- A finger of a flat, self-folding gripper needs a drive at its inner joint. Hot air at 110 to 130 °C is the only energy.
- Datum: the joint line across the finger. The finger runs from 0.75 to 25 mm from the centre of the slit beside it.
- The inner layers of the two links end 1 mm either side of the line when flat. The joint folds downward about an axis in the top face of that layer. Draw the part at 30° of fold.
- Above it runs a flexure, its middle 0.0375 mm over the inner layer, which resists with about 0.13 mN m at full curl.
- After cooling, the joint must hold 0.5 mN m from its share of a 12 g block.
- One per gripper, 20 a year.

The joint needs a pull when hot and stiffness when cold, and one material gives both: prestrained polystyrene film. At 0.25 mm thick and an assumed 0.7 MPa it pulls 0.175 N per mm, on a lever of 0.125 + 0.0375 = 0.16 mm. Over 24.25 mm of joint that makes 0.69 mN m, against the 0.13 that the flexure takes.

Cold, 0.5 mN m on a section of 24.25 x 0.25²/6 = 0.25 mm³ is 2 MPa, of about 35 that polystyrene bears.

I rout it as part of one sheet with both links' inner layers, so the pull never has to cross a glued end. Flat, the strip is 2 mm wide. At 30° its lower edge has closed up to 2 x (cos 15° - 0.25 sin 15°) = 1.80 mm, which is the width drawn. It is a plain rectangle across the full finger.

The model, in build123d:

```python
"""Front right knuckle core."""

import functools
import math
from collections import namedtuple
from build123d import *

PLATE = 25
HINGE = PLATE / 2  # leg of a pop-up hinge's 45 degree flap
ROOT = 30  # centre slit to the knuckle, the inner finger joint
MIDDLE = 27  # knuckle to the tip joint
TIP = 26
LENGTH = ROOT + MIDDLE + TIP
SLIT = 1.5  # one pass of the smallest cutter, and wide enough that its edges don't jam when the hub sags
RELIEF = 6  # hole at each slit tip
FINGER_CHANNEL = 2
OVERRUN = 1.5  # of a channel past the ends of its crease
PAPER, CARRIER, ADHESIVE, CORE = 0.2, 0.025, 0.025, 0.25
FILM = round(CARRIER + 2 * ADHESIVE, 3)
LAYERS = {"upper skin": PAPER, "upper film": FILM, "core": CORE, "lower film": FILM, "lower skin": PAPER}
STRIP = 2
PIVOT = {"finger": PAPER + FILM, "valley": 0, "ridge": 0}
BLOCK_TURN = -3
QUARTERS = {"front left": (-1, -1), "front right": (1, -1), "rear left": (-1, 1), "rear right": (1, 1)}
Stage = namedtuple("Stage", "opening fingers sag lean droop", defaults=(0, (0, 0, BLOCK_TURN), (0, 0, 0, 0)))
PART_FOLDED = Stage(17, ((11, 1), (30, 48), (44, 11), (85, 26)), sag=9, lean=(9, 1, 0), droop=(6, 20, -4, 0))  # unevenly heated
HUB_HEIGHT = 59
OUTER_TIP, INNER_TIP = (0, PLATE - HINGE), (HINGE, 0)  # tips of the centre slit and of the finger slit
VALLEY_END, RIDGE_END, CENTRE = (HINGE, PLATE), (0, PLATE), (0, 0)
PANELS = {
    "plate": (ROOT / 2, PLATE / 2),
    "outer flap": (HINGE / 3, PLATE - HINGE / 3),
    "inner flap": (HINGE / 3, HINGE / 3),
    "middle": (ROOT + MIDDLE / 2, PLATE / 2),
    "tip": (LENGTH - (TIP - FINGER_CHANNEL / 2) / 2, PLATE / 2),
}


def across(x):
    return (x, 0), (x, PLATE)


PATTERN = {
    "outer valley": ("valley", (OUTER_TIP, VALLEY_END), ("plate", "outer flap")),
    "inner valley": ("valley", (INNER_TIP, OUTER_TIP), ("plate", "inner flap")),
    "outer ridge": ("ridge", (OUTER_TIP, RIDGE_END), ("outer flap",) * 2),
    "inner ridge": ("ridge", (INNER_TIP, CENTRE), ("inner flap",) * 2),
    "knuckle": ("finger", across(ROOT), ("plate", "middle")),
    "tip joint": ("finger", across(ROOT + MIDDLE), ("middle", "tip")),
}
POP_UPS = {
    "front": ("outer", "front left", "front right"),
    "left": ("inner", "front left", "rear left"),
    "right": ("inner", "front right", "rear right"),
    "rear": ("outer", "rear left", "rear right"),
}
Crease = namedtuple("Crease", "kind on moves frame length way")


def spot(quarter, point):
    """A point of the rear right quarter, mirrored into another."""
    return Vector(QUARTERS[quarter][0] * point[0], QUARTERS[quarter][1] * point[1])


def crease(quarter, line, other=None, backward=False):
    kind, ends, panels = PATTERN[line]
    on, moves = (quarter, panels[0]), (other or quarter, panels[1])
    if backward:
        on, moves = moves, on
    a, b = (spot(quarter, p) for p in ends)
    if (b - a).cross(spot(moves[0], PANELS[moves[1]]) - a).Z < 0:
        a, b = b, a
    return Crease(kind, on, moves, Plane((a + b) / 2, b - a, (0, 0, 1)), (b - a).length, 1 if kind == "ridge" else -1)


def all_creases():
    """Eight valleys, four ridges and eight finger joints."""
    found = {}
    for side, (ring, near, far) in POP_UPS.items():
        found[f"{near} {ring} valley"] = crease(near, f"{ring} valley")
        found[f"{side} ridge"] = crease(near, f"{ring} ridge", far)
        found[f"{far} {ring} valley"] = crease(far, f"{ring} valley", backward=True)
    for quarter in QUARTERS:
        for line in ("knuckle", "tip joint"):
            found[f"{quarter} {line}"] = crease(quarter, line)
    return found


CREASES = all_creases()


def laid(flat, space):
    """The move that takes three points of the flat sheet to three points in space."""
    start, end = (Plane(a, b - a, (b - a).cross(c - a)).location for a, b, c in (flat, space))
    return end * start.inverse()


def turned(name, angle):
    """The move of the panel beyond a crease when it folds by that angle."""
    line = CREASES[name]
    axis = line.frame.location * Pos(0, 0, -PIVOT[line.kind])
    return axis * Rot(line.way * angle, 0, 0) * axis.inverse()


@functools.cache
def places(stage=PART_FOLDED):
    """Where each panel of the flat sheet goes at that stage."""
    hub = Pos(0, 0, HUB_HEIGHT) * Rot(*stage.lean)
    sag, swing = math.radians(stage.sag), math.radians(45 + stage.opening / 2)
    span = math.dist(OUTER_TIP, INNER_TIP)
    run, rise = span * math.cos(sag), span * math.sin(sag) / 2
    found = {}
    for (quarter, (sx, sy)), droop, (knuckle, tip) in zip(QUARTERS.items(), stage.droop, stage.fingers):
        outer, inner = Vector(0, sy * run * math.cos(swing), rise), Vector(sx * run * math.sin(swing), 0, -rise)
        along = (inner - outer).normalized()
        outward = Vector(0, 0, sx * sy).cross(along).rotate(Axis((0, 0, 0), along), sx * sy * droop)
        plate = hub * laid([spot(quarter, p) for p in (OUTER_TIP, INNER_TIP, VALLEY_END)], (outer, inner, outer + outward))
        found[quarter, "plate"] = plate
        found[quarter, "middle"] = plate * turned(f"{quarter} knuckle", knuckle)
        found[quarter, "tip"] = found[quarter, "middle"] * turned(f"{quarter} tip joint", tip)
    for ring, *pair in POP_UPS.values():
        apex, valley_end = PATTERN[f"{ring} valley"][1]
        _, ridge_end = PATTERN[f"{ring} ridge"][1]
        vertex = (found[pair[0], "plate"] * Pos(spot(pair[0], apex))).position
        ends = [(found[q, "plate"] * Pos(spot(q, valley_end))).position for q in pair]
        u, v = ((end - vertex).normalized() for end in ends)
        between, square = (u + v).normalized(), u.cross(v).normalized()
        cosine = math.cos(math.radians(45)) / between.dot(u)  # the ridge lies 45 degrees from both valleys, and below them
        ridge = vertex + (between * cosine - square * math.copysign(math.sqrt(1 - cosine**2), square.Z)) * HINGE
        for q, end in zip(pair, ends):
            found[q, f"{ring} flap"] = laid([spot(q, p) for p in (apex, valley_end, ridge_end)], (vertex, end, ridge))
    return found


def normal(link, stage=PART_FOLDED):
    return Plane(places(stage)[link]).z_dir


def fold(name, stage=PART_FOLDED):
    """The angle of a crease, from flat."""
    a, b = normal(CREASES[name].on, stage), normal(CREASES[name].moves, stage)
    return math.degrees(math.atan2(a.cross(b).length, a.dot(b)))


def level(layer):
    """Height of a layer's middle."""
    above = list(LAYERS)[:list(LAYERS).index(layer)]
    return -sum(LAYERS[name] for name in above) - LAYERS[layer] / 2


@functools.cache
def blank():
    """The outline, slits and relief holes, which go through all layers."""
    with BuildSketch() as sheet:
        Rectangle(2 * LENGTH, 2 * PLATE)
        Rectangle(SLIT, 2 * (PLATE - HINGE), mode=Mode.SUBTRACT)
        with GridLocations(LENGTH + HINGE, 0, 2, 1):
            Rectangle(LENGTH - HINGE, SLIT, mode=Mode.SUBTRACT)
        with PolarLocations(HINGE, 4):
            Circle(RELIEF / 2, mode=Mode.SUBTRACT)
    return sheet.sketch


def face_at(sketch, point):
    return next(face for face in sketch.faces() if face.is_inside(point))


def strip_edge(name, height):
    """Where the core of a link ends at that height in the flat, across the crease and up, seen halfway through its fold."""
    line = CREASES[name]
    return Vector(STRIP / 2, height + PIVOT[line.kind]).rotate(Axis.Z, line.way * fold(name) / 2)


name = "front right knuckle"

line, sheet = CREASES[name], blank()
width = 2 * min(strip_edge(name, level("core") + side * CORE / 2).X for side in (1, -1))
with BuildSketch() as band:
    with Locations(line.frame.location):
        Rectangle(line.length + 2 * OVERRUN, width)
    add(sheet, mode=Mode.INTERSECT)
with BuildPart() as strip:
    with BuildSketch(Plane.XY.offset(-CORE / 2)):
        with Locations(-line.frame.origin):
            add(face_at(band.sketch, line.frame.origin))
    extrude(amount=CORE)

result = strip.part
```
